Each of two bevel pinions in a robot's wrist runs in tapered roller bearings, whose outer rings must be held in a 42 mm bore against up to 4 kN of thrust. A shim, 36 mm inside and 41.8 mm outside, lies on the outer ring, flush with the housing's face, and has to be pressed there. From the pinion's axis, the housing offers two M5 threads at 28 mm, opposite each other, in a recess 52 mm across with 18 mm wide ends. A rotating hub of 31 mm passes through the middle, and a gear 52.5 mm across turns 7 mm above the face. It works in oil; 800 are needed a year.

The gear leaves 7 mm of height, and a low M5 button head takes almost 3 mm of it. That allows a 3 mm plate and still leaves more than 1 mm above the screws.

The shape is a ring, 50 mm outside with a 36 mm bore, and two 13 mm wide ears. The ring covers the whole shim, and its bore clears the hub by 2.5 mm.

Each screw takes 2 kN, and the stiff bearing ring presses mostly beside the screws. Where an ear leaves the ring, 24.1 mm from the centre, the plate is only 13 mm wide, and the screw pulls 3.9 mm further out. That bends it to 2,000 × 3.9 / (13 × 3² / 6) = 400 MPa. Mild steel would yield at about 235 MPa, so I use 42CrMo4, quenched and tempered, which yields above 650 MPa. The flat outline is laser-cut and needs no tool; the plates are tumbled to remove burrs, so they lie flat on the shim, and oiled.

The model, in build123d:

```python
"""Keeper plate."""

from collections import namedtuple
from build123d import *

Bolts = namedtuple("Bolts", "side at d length head face kind", defaults=("ISO4762",))  # head: under the heads; face: where the thread starts
BACKLASH = 0.025
FIXED_BACKLASH = 0.04
Teeth = namedtuple("Teeth", "module count start end shift thin", defaults=(0, BACKLASH))
Ring = namedtuple("Ring", "bore outside width")  # two diameters, and the thickness
CLEARANCE = {3: 3.4, 4: 4.5, 5: 5.5, 6: 6.6, 8: 9, 10: 11, 12: 13.5, 16: 18.5}
CENTRE = [(0, 0)]


def shifted(corners, by):
    return [(u + by[0], v + by[1], *r) for u, v, *r in corners]


def centres(a, b):
    return a.module * (a.count + b.count) / 2


WRIST_WALL = -172
SHAFT_5_TEETH = Teeth(1.5, 34, -207, -195, thin=FIXED_BACKLASH)
CHEEK_TEETH = Teeth(1.5, 33, 7.5, 19.5, thin=FIXED_BACKLASH)
CHEEK_OFFSET = centres(SHAFT_5_TEETH, CHEEK_TEETH)
CHEEK_SHAFTS = [(-CHEEK_OFFSET, 0), (CHEEK_OFFSET, 0)]
KEEPER, KEEPER_HOLES, KEEPER_EAR = Ring(36, 50, 3), [(0, -28), (0, 28)], 13  # it presses the shim onto the cups of a pinion's bearings
KEEPER_BOLTS = Bolts("-X", [p for at in CHEEK_SHAFTS for p in shifted(KEEPER_HOLES, at)], 5, 12, WRIST_WALL - KEEPER.width, WRIST_WALL, "ISO7380")
CUT = Mode.SUBTRACT


def pierce(d, at):
    with Locations(*at):
        Circle(d / 2, mode=CUT)


def keeper_outline(ring, holes, screw):
    Circle(ring.outside / 2)
    SlotCenterPoint((0, 0), holes[1], KEEPER_EAR)
    pierce(ring.bore, CENTRE)
    pierce(CLEARANCE[screw], holes)


with BuildPart() as plate:
    with BuildSketch():
        keeper_outline(KEEPER, KEEPER_HOLES, KEEPER_BOLTS.d)
    extrude(amount=KEEPER.width)

result = plate.part
```
